- Holds an M12 inductive sensor that reports when a trolley's sideways wheels are raised.
- Datum: the upper face of the steel chassis floor, and the upright plane against which the sensor's front nut seats.
- The sensor lies level, 37.5 mm above the floor, with its face 17 mm ahead of the plane. Its range is 8 mm.
- Its target is the edge of a steel lever 9.5 mm thick, which stops about 23 mm ahead of the plane, measured at the height of the sensor's axis. The edge leans 27° from upright, with its top toward the sensor. The lever begins 1 mm to one side of the sensor's axis.
- Nuts of 17 mm across flats clamp it from both sides.
- A 24 mm high keel on the floor ends 12 mm behind the plane.
- On the lever's side a steel link moves lengthwise past the plate, 13 mm from the sensor's axis.
- Load: the sensor's 30 g and travel vibration.
- Closed but humid chassis; 300 a year.

Once set, the sensor must stay within half a millimetre of its place, but the plate carries almost nothing. A single upright plate does that: laser-cut S235, 3.04 mm thick, with its lower edge welded to the floor.

The hole is 12.2 mm, 37.5 mm above that edge. Since the sensor is threaded, its nuts set the gap, so the plate needs no slot. At the nominal setting the gap is 23 − 17 = 6 mm on the axis. Since the lever's edge leans, only 6 − 6 × tan 27° = 3 mm remains at the top of the 12 mm face. The lever covers less than half of the sensor's face, which shortens the 8 mm range, so the nuts may have to set it closer, but by 2 mm at most, or the lever strikes it.

The plate is 30 mm wide, which gives the weld its length. On the narrow side 10 mm remains from the axis, just enough for the corners of a 17 mm nut and 3 mm clear of the link, and 14 mm remains above. The plate's back lies 9 mm from the keel, so the two don't meet. Corners are rounded to 2 mm.

CAD program (FreeCAD, mm):

```python
"""Sensor bracket. The origin is on the sensor's axis, in the plane of the front nut; y points up, with the floor at y = -37.46, and z points backward."""

import FreeCAD as App
import Part
from FreeCAD import Vector

SHEET = 3.04
BLOCK_H = 36.5
FLANGE_D = 150
AXLE_Z = FLANGE_D / 2
BELLY_Z = AXLE_Z + BLOCK_H
FLOOR_Z = BELLY_Z + SHEET
UP_SENSOR = Vector(-207, 1056, 152)
Z = Vector(0, 0, 1)


def oblong(x0, x1, y0, y1):
    return [Vector(x0, y0, 0), Vector(x1, y0, 0), Vector(x1, y1, 0), Vector(x0, y1, 0)]


outline = oblong(-20, 10, FLOOR_Z - UP_SENSOR.z, 14)
t = SHEET
holes = [(12.2, [(0, 0)])]
radius = 2

piece = Part.Face(Part.makePolygon(outline + outline[:1])).extrude(Z * t)
corners = [e for e in piece.Edges if abs(e.CenterOfMass.z - t / 2) < 0.01]
piece = piece.makeFillet(radius, corners)
for d, points in holes:
    for x, y in points:
        piece = piece.cut(Part.makeCylinder(d / 2, t + 2, Vector(x, y, -1)))

result = piece
Part.show(result)
```
